A ball screw in a coil winder is held by a pair of 7001 angular-contact bearings, and a lock nut pulls their inner rings together. Something must pass the nut's force on to the inner ring. Distances run outward along the screw from the bearing's outer face.

- Screw journal 12 mm; its M12 × 1 thread begins 2 mm out.
- Inner ring 17 mm outside; the fixed outer ring begins just beyond it.
- A fixed cover, 3 mm thick with a 23 mm bore, lies against the outer ring.
- Lock nut 21 mm across and 7.6 mm long. It turns with the screw.
- A belt pulley's flange stands 12 mm out.
- Axial load from the drive is up to 800 N, besides the nut's preload.
- 500 a year.

Tightened straight against the bearing, the 21 mm nut would rub on the fixed outer ring, and it would run off the thread 2 mm early. A ring between them cures both.

Its outside is 16 mm, so it bears on the 17 mm inner ring only. The bore is 12.1 mm and slips over the thread. The length is 4 mm. That bridges the plain 2 mm of the journal and holds the nut 1 mm clear of the 3 mm cover. Nut and ring together take 11.6 of the 12 mm before the pulley, so there is no room for a longer one.

It is turned from free-cutting steel bar and blackened. The ring carries the nut's preload as well as the 800 N. Even with 5000 N of preload, 5800 N act on 86 mm², about 67 MPa. Cold-drawn, this steel yields above 300 MPa, so a stronger one would bring nothing.

The part in OpenSCAD (millimetres):

```openscad
// Support spacer.

$fn = 96;

B7001 = [12, 28, 8];
SCREW_SPACER_L = 4;

eps = 0.01;

module spacer() {
    difference() {
        cylinder(d = 16, h = SCREW_SPACER_L);
        translate([0, 0, -eps])
            cylinder(d = B7001[0] + 0.1, h = SCREW_SPACER_L + 2 * eps);
    }
}

spacer();
```
